A black closed hand with four fingers and a thumb ends the right arm of a toy figure, and 60,000 are needed a year. With x outward from the body's middle, y to the back and heights from the table, the forearm's lower end slopes from 51.7 at x 37.4 to 48.7 at x 52.6 along its middle, and lies 0.13 higher at its front and back edges; in it a slot 1.8 mm thick and 6.6 mm wide runs up to 58.8, crossed along y by a 2.4 mm pin at x 45.5, height 55.6, and its front has a recess from y −7.7 forward, up to height 56.2, for the thumb. A child may press the knuckles, at about height 41, forward or back with 5 N.

The pin is the only fixing, so a flat tang rises from the fist into the forearm's slot, with a 2.5 mm hole for it. The tang is 6 mm wide and 1.4 mm thick at its top, and thickens downward by the draft. At the slot's mouth the 5 N makes about 46 N mm. On a section of 6.2 × 1.6 mm that is 17 MPa at most, since the fist's top also leans on the forearm. ABS bears it, and being black right through it needs no paint.

The top of the fist follows the forearm's slope with a gap of under 0.2 mm along the middle and about 0.3 mm at the forearm's front and back edges. A solid fist would sink as it cooled, so it is hollowed from above to walls of about 2 mm. Behind the thumb, though, a plain hollow would leave 4.7 mm of plastic, and the thumb's face would sink. So the hollow reaches forward there to y −9 between x 40 and 46, from 2 mm above the thumb's lower edge up and out through the thumb's top, so that the core can still be drawn upward. This leaves a wall of about 2 mm. The thumb's tip, inward of x 40, stays about 3 mm thick, and a faint sink may show there.

Grooves part the four fingers, and each knuckle has a small pad. The thumb slants up across the front into its recess. A side pin in the mould forms the tang's hole, and a slide forms the thumb's face.

CAD program (CadQuery, mm):

```python
"""Right fist. The sizes below are those of the left one, with x outward; the result is its mirror image, at negative x."""

import math
import cadquery as cq

DRAFT = 0.7
PLAY = 0.1  # by which the tang's hole is wider than the pin
FIST = [(52.6, 48.5), (52, 44), (48.6, 41.2), (42, 40.9), (38, 44.3), (37.4, 51.55)]
FIST_Y, FINGERS, FINGER_PAD_D = (-8.3, 7.3), 4, 2.2
THUMB, THUMB_Y = [(45, 56), (48, 49.3), (37.5, 45.6), (35, 50)], (-11, -7.9)
TANG = 1.6
TANG_PIN_D = 2.4
FIST_PIN = (45.5, 55.6)


def tan(angle):
    return math.tan(math.radians(angle))


def prism(outline, along, limits):
    """An outline in (y, z) or (x, z), extruded along x or y between two limits."""
    if along == "x":
        plane = cq.Workplane("YZ", origin=(limits[0], 0, 0))
    else:
        plane = cq.Workplane("XZ", origin=(0, limits[1], 0))
    return plane.polyline(outline).close().extrude(limits[1] - limits[0])


def block(x, y, z, draft):
    """A box between limits. It has these sizes at the first limit of z, and widens from there by the draft."""
    g = abs(z[1] - z[0]) * tan(draft)
    front, side = ([(u0, z[0]), (u1, z[0]), (u1 + g, z[1]), (u0 - g, z[1])] for u0, u1 in (x, y))
    return prism(front, "y", (y[0] - 1, y[1] + 1)).intersect(prism(side, "x", (x[0] - 1, x[1] + 1)))


def stripe(a, b, width):
    """The outline of a straight line of the given width."""
    side = (b - a).normalized().cross(cq.Vector(0, 0, 1)) * (width / 2)
    return [(p.x, p.y) for p in (a + side, b + side, b - side, a - side)]


def make_left_fist():
    (front, back), top = FIST_Y, FIST[-1][1] + 1
    pitch = (back - front) / FINGERS
    fist = prism(FIST, "y", FIST_Y).intersect(
        prism([(front, top), (front + 0.4, 43), (front + 1.6, 40.5), (back - 1.6, 40.5), (back - 0.4, 43), (back, top)], "x", (30, 60))
    )

    for k in range(1, FINGERS):  # creases between the fingers
        for start, end in zip(FIST[2:], FIST[3:]):
            a, b = (cq.Vector(x, front + k * pitch, z) for x, z in (start, end))
            plane = cq.Plane(origin=a - (b - a).normalized() * 0.6, xDir=(0, 1, 0), normal=b - a)
            fist = fist.cut(cq.Workplane(plane).polygon(4, 1.2).extrude((b - a).Length + 1.2))

    (x, z), (tip_x, tip_z) = FIST[3:5]
    fist = fist.cut(prism([(x + 1.4, z - 0.2), (x + 2.6, z - 0.2), (x + 2, z + 0.45)], "y", (front - 1, back + 1)))  # crease across the fingers

    along = cq.Vector(tip_x - x, 0, tip_z - z)
    for k in range(FINGERS):  # a pad on each knuckle
        at = cq.Vector(x, front + (k + 0.5) * pitch, z) + along * 0.68
        pad = (
            cq.Workplane(cq.Plane(origin=at, xDir=along, normal=(0, -1, 0)))
            .polyline([(0, -0.2), (FINGER_PAD_D / 2 + 0.2, -0.2), (FINGER_PAD_D / 2 - 0.35, 0.35), (0.5, 0.45), (0, 0.45)])
            .close()
            .revolve(360, (0, 0, 0), (0, 1, 0))
        )
        fist = fist.union(pad)

    hollow = prism([(50.6, top), (50.3, 44.8), (48, 43), (42.7, 42.8), (39.7, 45.3), (39.3, top)], "y", FIST_Y)
    fist = fist.cut(hollow.intersect(block((30, 60), (front + 2.2, back - 2.2), (42, top), 2)))

    thumb = (
        cq.Workplane("XZ", origin=(0, THUMB_Y[1], 0))
        .polyline(THUMB)
        .close()
        .extrude(THUMB_Y[1] - THUMB_Y[0], taper=10)
    )
    fist = fist.union(thumb)
    above = prism([(38, 47.8), (48, 51.3), (48, 60), (38, 60)], "y", (-12, 0))  # all that lies over 2 above the thumb's lower edge
    fist = fist.cut(above.intersect(block((40, 46), (THUMB_Y[0] + 2, front + 2.5), (48, 57), DRAFT)))  # the hollow reaches behind the thumb, lest its face sink

    p0, p1, p2, p3 = (cq.Vector(*p) for p in THUMB)
    lines = [((p0 + p1) * 0.5, (p3 + p2) * 0.5)]
    lines += [(p0 + (p3 - p0) * t, p1 + (p2 - p1) * t) for t in (0.4, 0.7)]
    for a, b in lines:  # creases along and across the thumb
        fist = fist.cut(prism(stripe(a, b, 0.4), "y", (THUMB_Y[0] - 1, THUMB_Y[0] + 0.2)))

    tang = block((FIST_PIN[0] - 3, FIST_PIN[0] + 3), (-TANG / 2 + 0.1, TANG / 2 - 0.1), (FIST_PIN[1] + 3, 42), DRAFT)
    tang_hole = (
        cq.Workplane("XZ", origin=(FIST_PIN[0], -TANG, FIST_PIN[1]))
        .circle((TANG_PIN_D + PLAY) / 2)
        .extrude(-(40 + TANG))
    )
    return fist.union(tang).cut(tang_hole)


result = make_left_fist().mirror("YZ")
```
